This cover closes the top of a micro servo, mounts it and holds its shafts' upper ends. Heights are above the mounting face; x is from midway between two M1.6 mounting screws at x ±12. The cover spans a 20 x 8.5 mm opening.

- x -5.75: wheels 6.35 mm across, up to 5.3. Above them, up to 6.8, a 4.1 mm collar carries a lug 20° wide, out to radius 2.95. Stop it 70° either side of -x, at 88 mN m. A 4.00 mm flanged bush, 1.1 long, seats at 7.25 from below. A horn turns above: its 4.9 mm hub starts at 8.5 and its arm sweeps at 11.2.
- x -1.55: 1 mm pin up to 6.65; wheel 6.5 mm across; gears end at 5.25.
- x 2.5: 0.8 mm pin up to 3.15; gear ends at 1.45.

The shell below enters by 1.2, its ribs 17.96 x 6.46 over all. Side loads are 42 N on the bush and 19 N on the larger pin. Damp air; 30,000 a year.

Three shaft seats must keep their distances in damp air, so I choose PBT-GF30, which doesn't swell. It is injection moulded with 0.5° of draft. The seats are then drilled and reamed, zeroed on the walls that the shell's ribs grip.

Walls are 0.8 mm. The 6.5 mm wheel doesn't fit between them, so the room is scalloped round it and about 0.6 mm stays. A 7.84 mm tower houses the output. Its 3.98 mm seat grips the bush by 0.02, and the pins' seats are 1% under size. The larger pin presses with 19 N on 1 x 1.05 mm, or 18 MPa.

Two blocks, each 30° wide, stop the lug. They overlap it by 0.65 x 1.25 mm, so stall gives 41 MPa. A boss over the small gear ends 0.15 mm above it and keeps it down.

The ears are 0.85 mm thick and 7.7 mm wide, with 1.9 mm holes. Fillets of 0.2 mm join them to the body.

The part in CadQuery (millimetres):

```python
"""Top cover. The mounting face is at z = 12.1 (HIGH_SEAM), so add 12.1 to the brief's heights; LOW_SEAM lies further down, outside this part."""

import cadquery as cq
from math import cos, radians, sin, tan

CASE_L, CASE_W, CORNER_R, EDGE_R = 19.6, 8.1, 0.5, 0.2  # widest at the lower seam
LOW_SEAM = 4.2
HIGH_SEAM = 12.1
DECK_Z = 16.4
DRAFT = 0.5
WALL = 0.8
INNER_R = 0.2
CEILING = DECK_Z - WALL
EAR_SPAN, EAR_W, EAR_T, EAR_R = 27.5, 7.7, 0.85, 1.8
EAR_PITCH, EAR_HOLE = 24, 1.9
MODULE = 0.15
OUTPUT_MODULE = 0.2
SHIFT = 0.35
MOTOR_TEETH, OUTPUT_TEETH = 11, 30
WHEEL_TEETH = {1: 34, 2: 42, 3: 41, 4: 41}
PINION_TEETH = {1: 12, 2: 15, 3: 15, 4: 12}
WHEEL_FACE = {1: 0.5, 2: 0.5, 3: 0.65, 4: 0.95}
PINION_FACE = {1: 0.85, 2: 1.05, 3: 1.35, 4: 1.95}
GEAR_Z = {1: 12.2, 2: 12.9, 3: 13.6, 4: 14.45}  # underside of each wheel
WHEEL_ROOM = 0.25  # on the diameter, round the tips
BUSH_PRESS = 0.02
GAP, END_PLAY, DRILL_POINT = 0.05, 0.15, 118
LEAD_IN = 0.1
WIDE_LEAD_IN = 0.2
OUTPUT_X = -5.75
PIN_B_X = OUTPUT_X + OUTPUT_MODULE * (OUTPUT_TEETH + PINION_TEETH[4]) / 2
PIN_A_X = PIN_B_X + MODULE * (WHEEL_TEETH[2] + PINION_TEETH[1]) / 2
MOTOR_X = PIN_A_X + MODULE * (WHEEL_TEETH[1] + MOTOR_TEETH) / 2
PIN_A_D, PIN_A_L, PIN_A_Z = 0.8, 4, 11.25
PIN_B_D, PIN_B_L, PIN_B_Z = 1, 8, 10.75
PIN_BOSS_D, PIN_STRAIN = 2.2, 0.01  # a seat is stretched by a hundredth at most
TOWER_D, TOWER_Z, TOWER_EDGE_R = 7.84, 20.45, 0.3
BOSS_D, BOSS_Z = 4.5, 18.7
PIP_B_D, PIP_B_Z = 1.9, 19.3
PIP_A_D, PIP_A_Z = 1.35, 17.35
BLISTER_D, BLISTER_Z = 1.7, 16.7
TOWER_BORE, BOSS_BORE, SEAT_D, SEAT_Z = 6.15, 3.2, 5, 19.35  # their rooms, and the boss that seats the bush
STOP_ANGLE = 70
STOP_R = 2.3
STOP_Z = 17.65
STOP_ARC = 30
LUG_ARC = 20
BUSH_D = 4


def lean(z):
    """How far the draft has drawn the case's skin in at height z."""
    return abs(z - LOW_SEAM) * tan(radians(DRAFT))


def case_outline(z, inset=0.0):
    """The case's section at height z, or a line inset from it."""
    inset += lean(z)
    outline = (
        cq.Sketch()
        .rect(CASE_L - 2 * inset, CASE_W - 2 * inset)
        .vertices()
        .fillet(max(CORNER_R - inset, 0.25))
    )
    return cq.Workplane("XY", origin=(0, 0, z)).placeSketch(outline)


def room(outline, depth):
    """A drafted pocket with a rounded floor; it runs up from outline."""
    return outline.extrude(depth, taper=DRAFT).faces(">Z").edges().fillet(INNER_R)


def disc(x, z, d):
    """A circle on the centre line."""
    return cq.Workplane("XY", origin=(x, 0, z)).circle(d / 2)


def mouth(x, z, d, size=LEAD_IN):
    """The lead-in of a hole that starts at height z and runs up."""
    return cq.Solid.makeCone(d / 2 + size, d / 2, size, cq.Vector(x, 0, z), cq.Vector(0, 0, 1))


def drilled(x, z, d, depth, lead_in=LEAD_IN, point=DRILL_POINT):
    """A blind hole with its lead-in; it runs up from height z."""
    r = d / 2
    return (
        cq.Workplane("XZ", origin=(x, 0, z))
        .polyline([(0, 0), (r + lead_in, 0), (r, lead_in), (r, depth), (0, depth + r * tan(radians(90 - point / 2)))])
        .close()
        .revolve(360, (0, 0, 0), (0, 1, 0))
    )


def sector(x, z, inner, outer, middle, arc):
    """A piece of a ring about an axis on the centre line."""
    c, s = cos(radians(arc / 2)), sin(radians(arc / 2))
    return (
        cq.Workplane("XY", origin=(x, 0, z))
        .transformed(rotate=(0, 0, middle))
        .moveTo(inner * c, -inner * s)
        .lineTo(outer * c, -outer * s)
        .threePointArc((outer, 0), (outer * c, outer * s))
        .lineTo(inner * c, inner * s)
        .threePointArc((inner, 0), (inner * c, -inner * s))
        .close()
    )


def tip_d(module, teeth, shift):
    return module * (teeth + 2 + 2 * shift)


def wheel_room(k):
    return tip_d(MODULE, WHEEL_TEETH[k], -SHIFT) + WHEEL_ROOM


def gear_top(k):
    return GEAR_Z[k] + WHEEL_FACE[k] + PINION_FACE[k]


PIN_SINK = LEAD_IN * tan(radians(90 - DRILL_POINT / 2))
UPPER_SEATS = [
    (x, gear_top(k) + END_PLAY, d * (1 - PIN_STRAIN), z + length - PIN_SINK - gear_top(k) - END_PLAY)
    for k, x, d, z, length in ((1, PIN_A_X, PIN_A_D, PIN_A_Z, PIN_A_L), (4, PIN_B_X, PIN_B_D, PIN_B_Z, PIN_B_L))
]

cover = case_outline(HIGH_SEAM).extrude(DECK_Z - HIGH_SEAM, taper=DRAFT).faces(">Z").edges().fillet(EDGE_R)

# Ears
ears = (
    cq.Workplane("XY", origin=(0, 0, HIGH_SEAM))
    .placeSketch(cq.Sketch().rect(EAR_SPAN, EAR_W).vertices().fillet(EAR_R))
    .extrude(EAR_T, taper=DRAFT)
    .faces(">Z")
    .edges()
    .fillet(EDGE_R)
)
root = (
    cq.Sketch()
    .rect(CASE_L - 2 * lean(HIGH_SEAM + EAR_T) + 2 * EDGE_R, EAR_T + EDGE_R)
    .vertices(">Y")
    .circle(EDGE_R, mode="s")
    .reset()
)
roots = (
    cq.Workplane("XZ", origin=(0, 0, HIGH_SEAM + (EAR_T + EDGE_R) / 2))
    .placeSketch(root)
    .extrude(CASE_W / 2 - CORNER_R, both=True)
)
ear_holes = (
    cq.Workplane("XY", origin=(0, 0, HIGH_SEAM))
    .pushPoints([(-EAR_PITCH / 2, 0), (EAR_PITCH / 2, 0)])
    .circle(EAR_HOLE / 2)
    .extrude(EAR_T)
)
cover = cover.union(ears).union(roots).cut(ear_holes)

# Tower, boss over pinion 4, pips over both pins, blister over the motor
for x, d, top, edge_r in (
    (OUTPUT_X, TOWER_D, TOWER_Z, TOWER_EDGE_R),
    (PIN_B_X, PIP_B_D, PIP_B_Z, EDGE_R),
    (PIN_A_X, PIP_A_D, PIP_A_Z, EDGE_R),
    (MOTOR_X, BLISTER_D, BLISTER_Z, EDGE_R),
    (PIN_B_X, BOSS_D, BOSS_Z, EDGE_R),
):
    boss = disc(x, CEILING, d).extrude(top - CEILING, taper=DRAFT).faces(">Z").edges().fillet(edge_r)
    cover = cover.union(boss)

# Gear room, with a lead-in for the lip and scallops for the large wheels
cover = (
    cover.cut(room(case_outline(HIGH_SEAM, WALL), CEILING - HIGH_SEAM))
    .cut(case_outline(HIGH_SEAM, WALL - WIDE_LEAD_IN).extrude(WIDE_LEAD_IN + GAP / 2, taper=45))
    .cut(disc(OUTPUT_X, HIGH_SEAM, wheel_room(3)).extrude(STOP_Z - HIGH_SEAM, taper=DRAFT))
    .cut(disc(PIN_B_X, HIGH_SEAM, wheel_room(2)).extrude(CEILING - HIGH_SEAM, taper=DRAFT))
    .cut(room(disc(OUTPUT_X, STOP_Z, TOWER_BORE), TOWER_Z - WALL - STOP_Z))
    .cut(disc(PIN_B_X, CEILING, BOSS_BORE).extrude(gear_top(4) + END_PLAY - CEILING, taper=DRAFT))
)

# Seat of the output bush
cover = (
    cover.union(disc(OUTPUT_X, SEAT_Z, SEAT_D).extrude(TOWER_Z - WALL - SEAT_Z))
    .cut(disc(OUTPUT_X, SEAT_Z, BUSH_D - BUSH_PRESS).extrude(TOWER_Z - SEAT_Z))
    .cut(mouth(OUTPUT_X, SEAT_Z, BUSH_D - BUSH_PRESS))
)

# Two blocks that the output gear's lug meets
for side in (1, -1):
    middle = 180 + side * (STOP_ANGLE + (LUG_ARC + STOP_ARC) / 2)
    block = sector(OUTPUT_X, STOP_Z, STOP_R, TOWER_BORE / 2 + GAP, middle, STOP_ARC)
    cover = cover.union(block.extrude(TOWER_Z - WALL - STOP_Z))

# Upper seats of the gear pins; the boss of the first keeps gear 1 down and is relieved for wheel 4
hold_down_z = gear_top(1) + END_PLAY
hold_down = (
    disc(PIN_A_X, hold_down_z, PIN_BOSS_D)
    .extrude(CEILING - hold_down_z)
    .cut(disc(PIN_B_X, hold_down_z, wheel_room(4)).extrude(CEILING - hold_down_z))
)
cover = cover.union(hold_down)
for seat in UPPER_SEATS:
    cover = cover.cut(drilled(*seat))

result = cover
```
